When a 32 A contact opens at 400 V, an arc burns between a fixed tip, 5 mm in diameter and 11.5 mm from the pole's middle, and a moving copper bridge that is 5.2 mm wide and ends at 15 mm; this part draws the arc outward and cools it. It stands loose in a plastic chamber, 9.6 mm wide and reaching from 8.35 to 17.65 mm from the pole's middle, on ledges 2.5 mm in front of the live strap, and a cover rib stops it 10.7 mm in front of the strap. The bridge's rear face moves between 5.5 and 2 mm in front of the strap and must never touch it; there are six in each contactor, 1.2 million a year.

Steel attracts the arc, because the arc's own field pulls it towards iron. A U round the contact pulls it outward, and its surface takes up heat.

The plate is 0.8 mm DC01 strip, 8 mm high, zinc plated against rust. Its outside is 9.3 x 9 mm, which drops into the chamber with a little play. Inside it is 7.7 mm wide, so the 5.2 mm bridge passes with 1.25 mm on each side, and the back stands 1.7 mm beyond the bridge's end. The ledges keep the plate 2.5 mm off the strap, and 0.2 mm remains under the cover's rib, so it needs no fixing.

One thickness and two equal bends of 0.8 mm inner radius let a progressive die notch, bend and cut it off. Tumbling removes burrs.

CAD program (CadQuery, mm):

```python
"""Arc plate.

y runs outward from the pole's middle, and z forward from the plate's rear edge, which stands 2.5 mm in front of the strap.
"""

import cadquery as cq

ARC_T = 0.8
ARC_R = 0.8
ARC_W = 9.3
ARC_H = 8
ARC_Y = (8.5, 17.5)


def rounded_block(width, length, r):
    """A block from the open end of the plate, with its two far corners rounded."""
    return (
        cq.Workplane("XY", origin=(0, ARC_Y[0], 0))
        .box(width, length, ARC_H, centered=(True, False, False))
        .edges("|Z and >Y")
        .fillet(r)
    )


length = ARC_Y[1] - ARC_Y[0]

plate = rounded_block(ARC_W, length, ARC_R + ARC_T).cut(
    rounded_block(ARC_W - 2 * ARC_T, length - ARC_T, ARC_R)
)

result = plate
```
